Please enclose the front of a right robot hand, from the wrist up past the thumb. Origin: centre of the wrist, x to the thumb, y to the back, z to the fingers.

- The wrist flange is 56 mm in diameter and meets a 60 mm post at z = 0. It has an M2 thread at y = -28, z = 7.
- The palm plate's edges are at x = ±42.4, with M2 threads at y = -13, z = 108.
- The thumb turns on an axis along y through x = 20, z = 75. Its round skirt, 60 mm in diameter, ends at y = -30. Your part goes on over the finished thumb.
- A separate palm cover, 84.4 wide, fills the front above z = 81.
- The back cover's edge runs at y = 0.5 up to z = 24, then slants. Above z = 50 it is at y = 14.5 on the little finger's side and -8.5 on the thumb's.

It bears knocks and objects of 1 kg, but no drive forces. Keep it under 110 mm across. 100 a year, visible, indoors.

This is a free-form skin with a deep collar and undercuts, needed a hundred times a year. A mould with slides would never pay, so it is laser-sintered in PA12, smoothed and painted.

The general wall is 1.6 mm. At the wrist the outside is 60.6 mm and the bore 56.2 mm. That leaves 2.2 mm round the flange and stands only 0.3 mm proud of the post.

Round the thumb a collar of 66 mm outside diameter has an opening of 61.2 mm. The whole shell passes over the thumb through it. The collar's front is at y = -32, so the thumb's skirt dips 2 mm into it with 0.6 mm of play all round. That hides the gap while the thumb turns.

The rear edge keeps 0.3 mm from the back cover. Three M2 screws hold the shell, one at the wrist and one on each side, with their heads sunk in the wall. Over the collar it measures 100 mm across.

The model, in FreeCAD:

```python
"""Right palm shell."""

import math

import FreeCAD as App
import Part
from FreeCAD import Vector

BLOCK_Y = (-23, 15)
SKIRT_R = 30
KNUCKLE_Y = 12
THUMB_X = 20
THUMB_Z = 75
PALM_ROWS = [  # z, little side, thumb side, front, back, fullness in front and behind
    (0, -30.3, 30.3, -30.3, 30.3, 2, 2),
    (10, -33.5, 32, -31.7, 31, 2, 2.1),
    (22, -39, 36, -33, 32, 2.2, 2.6),
    (36, -44, 42, -34.5, 33, 2.4, 3.4),
    (50, -46, 45.5, -35, 33, 2.7, 4),
    (66, -47, 46.5, -34, 33, 3, 4),
    (84, -47, 46.5, -33, 33, 3.6, 4),
    (102, -47, 46.5, -33, 33, 4, 4),
    (120, -46.5, 46, -33, 33, 4, 4),
]
WALL = 1.6
PARTING_Y, PARTING_Z = (14, -9), (24, 50)  # on the little finger's side and the thumb's; where it leaves the middle
FACE_Y, LEDGE_Z, LEDGE_R = -17, 71, 9
COLLAR_R, COLLAR_Y = 33, -32
BOX_W, BOX_Y = 89, (18, 40)
SHELL_SCREW_Z, SIDE_SCREW_Z = 7, 108
WINDOW_W, WINDOW_Z = 85, 81
PLATE_Y = (-15, KNUCKLE_Y + BLOCK_Y[0])
FLANGE_D = 56
FLANGE_H = 24


def outline(x, *corners):
    """A polygon at x through (y, z) or (y, z, radius)."""
    points = [Vector(x, c[0], c[1]) for c in corners]
    joints = []  # where each corner begins and ends, and the middle of its arc
    for k, corner in enumerate(corners):
        point = points[k]
        if len(corner) == 2:
            joints.append((point, point, None))
            continue
        radius = corner[2]
        before = (points[k - 1] - point).normalize()
        after = (points[(k + 1) % len(points)] - point).normalize()
        half = before.getAngle(after) / 2
        setback = radius / math.tan(half)
        inward = (before + after).normalize()
        middle = point + inward * (radius / math.sin(half) - radius)
        joints.append((point + before * setback, point + after * setback, middle))
    edges = []
    for k, (start, end, middle) in enumerate(joints):
        if middle is not None:
            edges.append(Part.Arc(start, middle, end).toShape())
        edges.append(Part.LineSegment(end, joints[(k + 1) % len(joints)][0]).toShape())
    return Part.Face(Part.Wire(edges))


def drill(spot, way, d, depth):
    """A hole from spot along way."""
    return Part.makeCylinder(d / 2, depth, Vector(*spot), Vector(*way))


def palm_body(wall=0):
    """The palm's sculpted body, or with a wall the room inside it."""
    sections = []
    for k, (z, low, high, front, back, *fullness) in enumerate(PALM_ROWS):
        inset = wall * (2 if k < 2 else 1)  # thick at the wrist, where it is bored for the flange
        height = z - wall * (k == len(PALM_ROWS) - 1)
        points = []
        for step in range(28):
            angle = math.radians(90 + step * 360 / 28)
            x, y = math.cos(angle), math.sin(angle)
            power = fullness[y > 0]
            reach = (abs(x) ** power + abs(y) ** power) ** (-1 / power)
            points.append(Vector(
                reach * x * ((high if x > 0 else -low) - inset),
                reach * y * ((back if y > 0 else -front) - inset),
                height,
            ))
        curve = Part.BSplineCurve()
        curve.interpolate(Points=points, PeriodicFlag=True, Parameters=[float(i) for i in range(29)])
        sections.append(Part.Wire([curve.toShape()]))
    return Part.makeLoft(sections, True, False, False, 8)


def about_thumb(*profile):
    """A round body on the thumb's base axis, from (radius, y) or (radius, y, edge radius)."""
    base, axis = Vector(THUMB_X, 0, THUMB_Z), Vector(0, 1, 0)
    face = outline(THUMB_X, *[(y, THUMB_Z + r, *edge) for r, y, *edge in profile])
    return face.revolve(base, axis, 360).rotated(base, axis, 180)  # the seam lies low, inside the palm


def across_palm(*profile):
    """A profile in y and z, drawn right across the hand."""
    return outline(-70, *profile).extrude(Vector(140, 0, 0))


def hollow_of_palm(wall=0):
    return across_palm(
        (-60, LEDGE_Z - 9 - wall),
        (FACE_Y + wall, LEDGE_Z + 1 - wall, LEDGE_R + wall),
        (FACE_Y + wall, 160),
        (-60, 160),
    )


PLATE_SIDE = WINDOW_W / 2 - 0.1
SIDE_SCREWS = [(s, sum(PLATE_Y) / 2, SIDE_SCREW_Z) for s in (-1, 1)]
SIDE_SEAT, WRIST_SEAT = PLATE_SIDE + 1.6, FLANGE_D / 2 + 1.3


def palm_opening():
    """The window in the palm's face and the room for the plate behind it."""
    top = PALM_ROWS[-1][0]
    depth = PLATE_Y[0] - (FACE_Y - 1)
    window = Part.makeBox(WINDOW_W, depth, 170 - WINDOW_Z, Vector(-WINDOW_W / 2, FACE_Y - 1, WINDOW_Z))
    window = window.makeFillet(3, [e for e in window.Edges if e.BoundBox.YLength > depth / 2])
    window = window.cut(Part.makeCylinder(COLLAR_R + 0.3, depth, Vector(THUMB_X, PLATE_Y[0], THUMB_Z), Vector(0, -1, 0)))
    plate_front = PLATE_Y[0] - 0.3
    plate = Part.makeBox(
        WINDOW_W, BOX_Y[0] - 1 - plate_front, top + 1 - (LEDGE_Z + 4),
        Vector(-WINDOW_W / 2, plate_front, LEDGE_Z + 4),
    )
    return window.fuse(plate).removeSplitter()


def palm_skin():
    """The hollow palm, before the shell is parted from it."""
    top = PALM_ROWS[-1][0]

    room = palm_body(WALL).cut(hollow_of_palm(WALL))
    room = room.fuse(about_thumb((0, -60), (SKIRT_R + 0.6, -60), (SKIRT_R + 0.6, -9), (20, 0), (0, 0)))

    skin = palm_body()
    skin = skin.makeFillet(1.5, [e for e in skin.Edges if e.CenterOfMass.z > top - 1])
    skin = skin.cut(hollow_of_palm())
    skin = skin.fuse(about_thumb((0, COLLAR_Y), (COLLAR_R, COLLAR_Y, 1.5), (COLLAR_R, -7.5, 6), (20, 4), (0, 4)))
    skin = skin.cut(room)

    # the side screws' bosses start further in, and the opening trims them
    for s, y, z in SIDE_SCREWS:
        spot = (s * (WINDOW_W / 2 - 2.5), y, z)
        boss = drill(spot, (s, 0, 0), 7, 3.2 + 2.5)
        skin = skin.fuse(boss.rotated(Vector(*spot), Vector(s, 0, 0), 60))  # the seam lies inside the front wall

    flange = Part.makeCylinder(FLANGE_D / 2 + 0.1, FLANGE_H + 1)
    skin = skin.cut(flange.rotated(Vector(0, 0, 0), Vector(0, 0, 1), 90))
    skin = skin.cut(palm_opening())
    # the hood is open toward the knuckles
    skin = skin.cut(Part.makeBox(
        BOX_W - 2 * WALL, BOX_Y[1] - BOX_Y[0] - 2 * WALL, 10,
        Vector(-BOX_W / 2 + WALL, BOX_Y[0] + WALL - 8, top - 6),
    ))
    for s, y, z in SIDE_SCREWS:
        skin = skin.cut(drill((s * SIDE_SEAT, y, z), (s, 0, 0), 4.2, 6))
        skin = skin.cut(drill((s * SIDE_SEAT, y, z), (-s, 0, 0), 2.4, 4))
    skin = skin.cut(drill((0, -WRIST_SEAT, SHELL_SCREW_Z), (0, -1, 0), 4.2, 6))
    skin = skin.cut(drill((0, -WRIST_SEAT, SHELL_SCREW_Z), (0, 1, 0), 2.4, 4))
    return skin


def behind_parting(gap):
    sides = []
    for s, y in zip((-1, 1), PARTING_Y):
        face = outline(0, (70, -5), (70, 160), (y + gap, 160), (y + gap, PARTING_Z[1]), (gap, PARTING_Z[0]), (gap, -5))
        sides.append(face.extrude(Vector(s * 70, 0, 0)))
    return sides[0].fuse(sides[1])


def make_right_palm_shell():
    return palm_skin().cut(behind_parting(0.2))


result = make_right_palm_shell()
Part.show(result)
```
